- Keeps a small toothed belt from running off the motor pulley of a gripper; one on each side of the teeth.
- Pulley: teeth 14.8 mm outside and 7.5 mm wide, with a 12 mm round seat on both sides. On one side the seat is 1.5 mm long. On the other, a set screw's hole begins 2 mm from the teeth.
- Belt: 6 mm wide, its back 0.6 mm above the teeth.
- Load: only the belt's light drift sideways, at up to 1,500 rpm.
- The pulley is aluminium; no brass or zinc may be used.
- 4,000 a year.

One ring has to fit both sides, so the shorter seat sets its thickness at 1.5 mm. That also leaves 0.5 mm before the set screw on the other side.

The outside is 18 mm. The belt's back runs at about 16 mm, so the rim stands 1 mm above it. The face is flat out to 15 mm, just past the teeth, and then falls back 0.4 mm towards the rim. A drifting belt meets this slope and is led back, instead of rubbing on a sharp edge.

The bore is 11.95 mm, 0.05 mm tight on the seat. That is enough for so light a load, and needs no screw or glue. The ring is turned from 6061-T6 bar and parted off in one chucking, so the bore runs true to the rim.

CAD program (build123d, mm):

```python
"""Pulley flange."""

from build123d import *

HUB_D = 12
FLANGE_D, FLANGE_T = 18, 1.5


def facing_up(sketch):
    return Sketch([face if face.normal_at().Z > 0 else -face for face in sketch.faces()])


def rounded_outline(corners):
    """A sketch through corners (x, y) or (x, y, radius)."""
    with BuildSketch() as sketch:
        with BuildLine():
            Polyline(*[c[:2] for c in corners], close=True)
        make_face()
        for x, y, radius in (c for c in corners if len(c) > 2 and c[2]):
            fillet(sketch.vertices().sort_by_distance((x, y, 0))[0], radius)
    return facing_up(sketch.sketch)


def turned(profile):
    """A solid of revolution about Z through (radius, z)."""
    with BuildPart() as part:
        with BuildSketch(Plane.XZ):
            add(rounded_outline(profile))
        revolve(axis=Axis.Z)
    return part.part


def pulley_flange_profile():
    """z = 0 lies against the teeth; the rim leads the belt in."""
    bore = HUB_D / 2 - 0.025
    return [(bore, 0), (FLANGE_D / 2 - 1.5, 0), (FLANGE_D / 2, 0.4), (FLANGE_D / 2, FLANGE_T), (bore, FLANGE_T)]


with BuildPart() as flange:
    add(turned(pulley_flange_profile()))

result = flange.part
```
